In a hand crimping tool, the lower jaw is a pair of plates 5.3 mm apart, and this is the front one. Measure from the main pivot, x toward the handles and y up. Two 6 mm pins at (−1, −19) and (16, −23) tie the plate to the jaw's carrier. A die rests on its upper edge, along a line that passes 6 mm below the pivot and runs down toward the tip at 8.8°; the die reaches from 11.7 to 50 mm along that line. An M4 screw at (−26.2, −15.5) holds the die and must let it settle on its seat. The worst crimp puts 3 kN on this plate, 18.2 mm along the seat. In the same layer lie the frame's boss, 8.5 mm in radius about the pivot, and the handle's nose, which sweeps 7 mm about (31.5, −23.5). Hands are oily and vans damp; 50,000 are needed a year.

The load hangs ahead of both pins, so the plate is a short cantilever. At the front pin the moment is 3 kN × 14.3 mm = 43 N·m. The plate is 3 mm thick and about 17 mm deep there, which gives roughly 310 MPa beside the hole. C45 hardened to about 46 HRC carries that.

It is a flat outline, so it is blanked from strip. The pin holes are reamed before hardening, and the plate is blackened.

The underside rises toward the tip, where the moment fades, and leaves 3.3 mm of depth. The screw's slot is 4.1 mm wide, so it locates the die along the jaw. It is 0.6 mm longer than wide, square to the seat, so the die comes down on the edge and the screw stays out of the crimp load. The rear and upper edges keep about 1.5 mm from the handle's nose and the frame's boss. The outer face is bevelled by 8° over the last 6.5 mm.

The model, in OpenSCAD:

```openscad
// Front jaw plate.

$fn = 96;
eps = 0.01;

PLATE = 3;
EDGE_R = 1.5;
PIN_D = 6;
JAW_PINS = [[-1, -19], [16, -23]];
JAW_SHUT = -0.3;
DIE_ANGLE = 8.5;
JAW_ANGLE = DIE_ANGLE - JAW_SHUT;
DIE_FRONT = -50;
LOWER_SEAT = -6;
LOWER_SCREW = [-28.3, -11.3];
DIE_SLOT_W = 4.1;
DIE_SLOT_PLAY = 0.6;  // the screw's slot locates a die along the jaw, and lets it down onto its seat
BEVEL_L = 6.5;  // at the jaws' tips
BEVEL_ANGLE = 8;

// Corners as [x, y, fillet radius]
JAW = [
    each turned(JAW_ANGLE, [
        [-10.5, LOWER_SEAT, 2],
        [DIE_FRONT, LOWER_SEAT, EDGE_R],
        [DIE_FRONT, -9.3, EDGE_R]
    ]),
    [-41.3, -19, 5],
    [-30, -24.7, 8],
    [22.3, -29.7, 5.8],
    [23.3, -17.5, 5.8]
];

function polar(r, angle, about = [0, 0]) =
    [about.x + r * cos(angle), about.y + r * sin(angle)];

function heading(a, b) = atan2(b.y - a.y, b.x - a.x);

function turned(angle, corners) = [
    for (c = corners)
        [each polar(norm([c.x, c.y]), heading([0, 0], c) + angle), c[2]]
];

// Arc that rounds corner p, on the way from a to b, to either side
function fillet(a, p, b) =
    let (
        r = p[2],
        start = heading(a, p),
        turn = (heading(p, b) - start + 540) % 360 - 180,
        side = sign(turn),
        tangent = polar(-r * tan(abs(turn) / 2), start, p),
        centre = polar(side * r, start + 90, tangent),
        steps = ceil($fn * abs(turn) / 360)
    )
    [for (i = [0:steps]) polar(side * r, start - 90 + turn * i / steps, centre)];

module outline(corners) {
    n = len(corners);
    polygon([
        for (i = [0:n - 1])
            each fillet(corners[(i + n - 1) % n], corners[i], corners[(i + 1) % n])
    ]);
}

// Thins a jaw's tip on its outer face.
module bevel_tip(angle) {
    root = DIE_FRONT + BEVEL_L;
    end = DIE_FRONT - 1;
    drop = (root - end) * tan(BEVEL_ANGLE);

    difference() {
        children();
        rotate(angle)
            rotate([90, 0, 0])
                linear_extrude(100, center = true)
                    polygon([
                        [root + eps / tan(BEVEL_ANGLE), PLATE + eps],
                        [end, PLATE + eps],
                        [end, PLATE - drop]
                    ]);
    }
}

module plate() {
    linear_extrude(PLATE)
        difference() {
            outline(JAW);

            rotate(JAW_ANGLE)
                translate(LOWER_SCREW)
                    hull()
                        for (y = [-1, 1] * DIE_SLOT_PLAY / 2)
                            translate([0, y])
                                circle(d = DIE_SLOT_W);

            for (pin = JAW_PINS)
                translate(pin)
                    circle(d = PIN_D);
        }
}

bevel_tip(JAW_ANGLE)
    plate();
```
